Two of these posts hold a motorcycle wheel between them on a bench stand, 6,000 a year. Heights are from the post's foot, and the datum face is the one towards the wheel. Two 30 mm ball bearings sit on that face on M10 screws, 16 mm either side of the middle at 458 mm, with 16 mm nuts behind; an 11 mm axle crosses above them at 470.8 mm. At 395 mm a nut with a 16.7 mm pilot and a 35 mm flange fits from behind and guides an M14 bolt, which brings 110 N outward and 200 N down, 73 to 95 mm in front of the face. On a side face, 24 mm behind the datum face, an M8 stud must slide from 128 to 232 mm, with a finger-turned wing nut inside. The foot is welded to a plate whose screw heads leave 116 mm between them across the post.

Bending at the foot decides the section: 110 N × 395 mm outward, less 200 N × 73 mm the other way, leaves 29 N m. A flat 2.5 mm strip 100 mm wide would see about 277 MPa, past the yield stress of S235, and spring by about 40 mm. Folded into a lipped channel, the same sheet is stiff enough and stays open at the back, so spanners and fingers reach the nuts through a 70 mm gap.

The channel is 58 mm deep at the foot, where the moment is greatest, and 37 mm at the top. It is laser cut, bent four times at 2.5 mm inside radius, and powder coated after welding. Small reliefs end the lip bends at the top.

The bearing holes are 10.5 mm and the pilot's hole is 17 mm. An 8 mm radius notch in the top edge clears the axle by 3.3 mm below. The slot is 112 × 9 mm, which gives the 8 mm stud its 104 mm of travel. Both sides have one, so left and right posts are the same part.

The part in CadQuery (millimetres):

```python
"""Upright."""

from math import atan, cos, degrees, radians, sqrt
import cadquery as cq

UP_T = 2.5
UP_H, UP_W, UP_FOOT, UP_TOP, LIP = 470, 100, 58, 37, 15
TAPER = degrees(atan((UP_FOOT - UP_TOP) / UP_H))
RELIEF_H, RELIEF_ROOT, LIP_CORNER = 6, 1, 3  # V notch at the top of each lip's bend
SLOT_L, SLOT_W, SLOT_X, SLOT_Z = 112, 9, 24, 180
NOTCH_R = 8  # room for the axle in the web's top edge
CRADLE_PITCH, CRADLE_Z, CRADLE_HOLE = 32, 458, 10.5  # for M10 screws through 6200 bearings
CENTRE_Z, CENTRE_HOLE = 395, 17  # takes the centre nut's pilot

r = 2 * UP_T


def column(wall):
    back = wall / cos(radians(TAPER))
    return (
        cq.Workplane("XZ")
        .polyline([(wall, 0), (UP_FOOT - back, 0), (UP_TOP - back, UP_H), (wall, UP_H)])
        .close()
        .extrude(UP_W / 2 - wall, both=True)
        .edges("(not |X) and (not |Y)")
        .fillet(r - wall)
    )


upright = column(0).cut(column(UP_T))  # the tapered column, then its hollow

# opening between the lips
upright = upright.cut(
    cq.Workplane("XY", origin=(UP_FOOT, 0, 0)).box(UP_FOOT, UP_W - 2 * LIP, UP_H, centered=(True, True, False))
)
lip_y = UP_W / 2 - LIP
upright = upright.edges(
    cq.selectors.BoxSelector((UP_TOP - 2 * UP_T, -lip_y - 1, UP_H - 1), (UP_TOP + 1, lip_y + 1, UP_H + 1))
).chamfer(LIP_CORNER)

for side in (-1, 1):  # bend reliefs, opening from the bend's axis
    corner = (
        cq.Location((UP_TOP, side * UP_W / 2, UP_H))
        * cq.Location((0, 0, 0), (0, 1, 0), -TAPER)
        * cq.Location((-r, -side * r, 0))
        * cq.Location((0, 0, 0), (0, 0, 1), side * 45)
    )
    reach, flare = r + 1, (RELIEF_H / 2 + 1) * sqrt(2)
    sections = [
        cq.Wire.makePolygon([(apex, 0, z), (reach, -half, z), (reach, half, z)], close=True).moved(corner)
        for z, apex, half in ((-RELIEF_H, 0, RELIEF_ROOT), (-RELIEF_H / 2, 0, reach), (1, -flare, reach + flare))
    ]
    upright = upright.cut(cq.Workplane(obj=cq.Solid.makeLoft(sections, True)))

upright = upright.cut(
    cq.Workplane("XZ").moveTo(SLOT_X, SLOT_Z).slot2D(SLOT_L, SLOT_W, 90).extrude(UP_W, both=True)
)
upright = upright.cut(
    cq.Workplane("YZ")
    .moveTo(0, UP_H)
    .circle(NOTCH_R)
    .pushPoints([(-CRADLE_PITCH / 2, CRADLE_Z), (CRADLE_PITCH / 2, CRADLE_Z)])
    .circle(CRADLE_HOLE / 2)
    .pushPoints([(0, CENTRE_Z)])
    .circle(CENTRE_HOLE / 2)
    .extrude(UP_T)
)

result = upright
```
